Closing the gear reducer of a pump, this part holds the input shaft's outer bearing, 100 x 25 mm, against 8 kN across and 2.3 kN along the shaft in either direction, and a 75 x 8 mm oil seal. From the housing's joint face and the crank axis, the bearing lies at 13 to 38 mm on the shaft's axis, 123 mm ahead, with a 65 mm spacer and a circlip behind it up to 43 mm, and the coupling's shoulder at 54.5 mm; the 176 mm wheel on the crank axis stands 5 mm proud of the joint, and its 100 mm end plate with screws 14.4 mm. The housing's rim follows radii of 115 mm round the crank and 73 mm round the shaft, with M10 holes at (-121, 0), (-68, ±101), (70, ±103), (183, ±52) and 10 mm dowels at (0, ±120), forward and up; 300 a year.

Thrust in both directions decides the bearing seat. The 100.04 mm bore ends at a shoulder that narrows to 82 mm, and a groove of 103.5 x 3.15 mm takes a circlip on the inner side. The bearing goes in from inside and can't move either way.

The cover is sand cast in grey iron, which keeps the seat stiff under 8 kN, then bored and painted. The bearing's boss overlaps the wheel's rim, so a recess of 180 mm, 7 mm deep, leaves 2 mm in front of the teeth.

The seal's bore opens at the outer face, 52.5 mm from the joint and 2 mm short of the coupling's shoulder. Screw seats stand 24 mm above the joint on lugs outside the wall. The dowel holes go right through at 10.03 mm, so the pins can be driven in from outside once the gears mesh.

The model, in FreeCAD:

```python
"""Reducer cover: x runs outward along the crank axis, with the housing's joint face at x = 259; y is forward and z up."""

import FreeCAD as App
import Part
from FreeCAD import Vector
from math import radians, sqrt, tan

SIDES = (-1, 1)
STOCK = 3  # on the machined faces of castings
CLEAR = {6: 6.6, 10: 11, 16: 17.5}
SPOT = {6: 11, 10: 18, 16: 26}
LEAD_IN = 1.2
CENTRES = 123
WHEEL_ROOM = (180, 7)  # in the cover's bearing boss
SHAFT_SHOULDER = 313.5
BOX_R = 115
BOX_FRONT_R = 73
BOX_WALL = 11.5
BOX_SPLIT = 259
BOX_FACE = SHAFT_SHOULDER - 2
BOX_SCREWS = [(-121, 0)] + [(y, s * z) for y, z in ((-68, 101), (70, 103), (183, 52)) for s in SIDES]
BOX_DOWELS, BOX_LUGS = [(0, -120), (0, 120)], [(-116, -20), (201, 0)]
BOX_COVER_SEAT = 283
BOX_DOWEL_LUG_L = 20
THRUST = (55, 100, 25)
THRUST_X = 272
THRUST_END = THRUST_X + THRUST[2]
THRUST_BORE = THRUST[1] + 0.04
BORE_GROOVE = (103.5, 3.15)
INPUT_SEAL = (55, 75, 8)
X_AXIS = Vector(1, 0, 0)


def posts(x, places, d, length):
    return [Part.makeCylinder(d / 2, length, Vector(x, y, z), X_AXIS) for y, z in places]


def cone(x, y, d, length, draft):
    end_r = d / 2 - length * tan(radians(draft))
    return Part.makeCone(d / 2, end_r, length, Vector(x, y, 0), X_AXIS)


def outline(a, b, r_a, r_b):
    """Arcs round a and b, joined by their common tangents."""
    along = (b - a).normalize()
    side = X_AXIS.cross(along)
    u = (r_a - r_b) / a.distanceToPoint(b)
    v = sqrt(1 - u * u)
    left, right = along * u + side * v, along * u - side * v
    a_left, a_right = a + left * r_a, a + right * r_a
    b_left, b_right = b + left * r_b, b + right * r_b
    return Part.Wire([
        Part.Arc(a_left, a - along * r_a, a_right).toShape(),
        Part.LineSegment(a_right, b_right).toShape(),
        Part.Arc(b_right, b + along * r_b, b_left).toShape(),
        Part.LineSegment(b_left, a_left).toShape(),
    ])


def drafted(a, b, r_a, r_b, length, draft):
    rise, inset = X_AXIS * length, length * tan(radians(draft))
    ends = [outline(a, b, r_a, r_b), outline(a + rise, b + rise, r_a - inset, r_b - inset)]
    return Part.makeLoft(ends, True, True)


def round_end(solid, radius):
    end = max(solid.Faces, key=lambda face: face.CenterOfMass.x)
    return solid.makeFillet(radius, end.Edges)


def pear(x, length, draft, inset=0):
    """The reducer's outline round wheel and pinion."""
    big, small = BOX_R - inset, BOX_FRONT_R - inset
    return drafted(Vector(x, 0, 0), Vector(x, CENTRES, 0), big, small, length, draft)


def lugs(places, x, d, length, tip):
    shapes = []
    for y, z in places:
        centre = Vector(x, y, z)
        outward = Vector(0, y - min(max(y - abs(z) / 3, 0), CENTRES), z).normalize()
        lug = drafted(centre - outward * 14, centre, d / 2, d / 2, length, 1.5)
        shapes.append(round_end(lug, tip))
    return shapes


def reducer_cover_outside():
    rim, top = BOX_SPLIT - STOCK, 297
    cover = round_end(pear(rim, top - rim, 2), 8)
    cover = (
        cover.fuse(drafted(Vector(top - 5, 0, 0), Vector(top - 5, CENTRES, 0), 68, 68, 18, 28))
        .fuse(cone(top, CENTRES, 100, BOX_FACE + STOCK - top, 10))
        .cut(cone(top + 10, 0, 78, 5, -50))
    )
    for lug in lugs(BOX_SCREWS + BOX_LUGS, rim, 26, BOX_COVER_SEAT + 2 - rim, 2):
        cover = cover.fuse(lug)
    for lug in lugs(BOX_DOWELS, rim, 21, BOX_DOWEL_LUG_L, 3):
        cover = cover.fuse(lug)
    return cover


def reducer_cover_room():
    rim = BOX_SPLIT - STOCK
    return (
        pear(rim, 32, 3, BOX_WALL)
        .cut(cone(rim, CENTRES, 138, 32, -3))
        .fuse(cone(rim, CENTRES, THRUST[1] - 5, THRUST_END - 2 - rim, 2))
        .fuse(cone(rim, CENTRES, INPUT_SEAL[1] - 4, 80, 2))
    )


cover = reducer_cover_outside().cut(reducer_cover_room())
cover = cover.common(Part.makeBox(BOX_FACE - BOX_SPLIT, 1000, 1000, Vector(BOX_SPLIT, -500, -500)))
for d, x in ((THRUST_BORE, THRUST_END), (THRUST[1] - 18, THRUST_END + 4), (INPUT_SEAL[1], BOX_FACE)):
    cover = cover.cut(posts(BOX_SPLIT, [(CENTRES, 0)], d, x - BOX_SPLIT))
cover = (
    cover.cut(posts(THRUST_X - BORE_GROOVE[1], [(CENTRES, 0)], *BORE_GROOVE))
    .cut(posts(BOX_SPLIT, [(0, 0)], *WHEEL_ROOM))
    .cut(cone(BOX_FACE - LEAD_IN, CENTRES, INPUT_SEAL[1], LEAD_IN, -30))
    .cut(posts(BOX_SPLIT, BOX_SCREWS, CLEAR[10], 30))
    .cut(posts(BOX_COVER_SEAT, BOX_SCREWS, SPOT[10], 60))
    .cut(posts(BOX_SPLIT, BOX_DOWELS, 10.03, 20))
)

result = cover.removeSplitter()
Part.show(result)
```
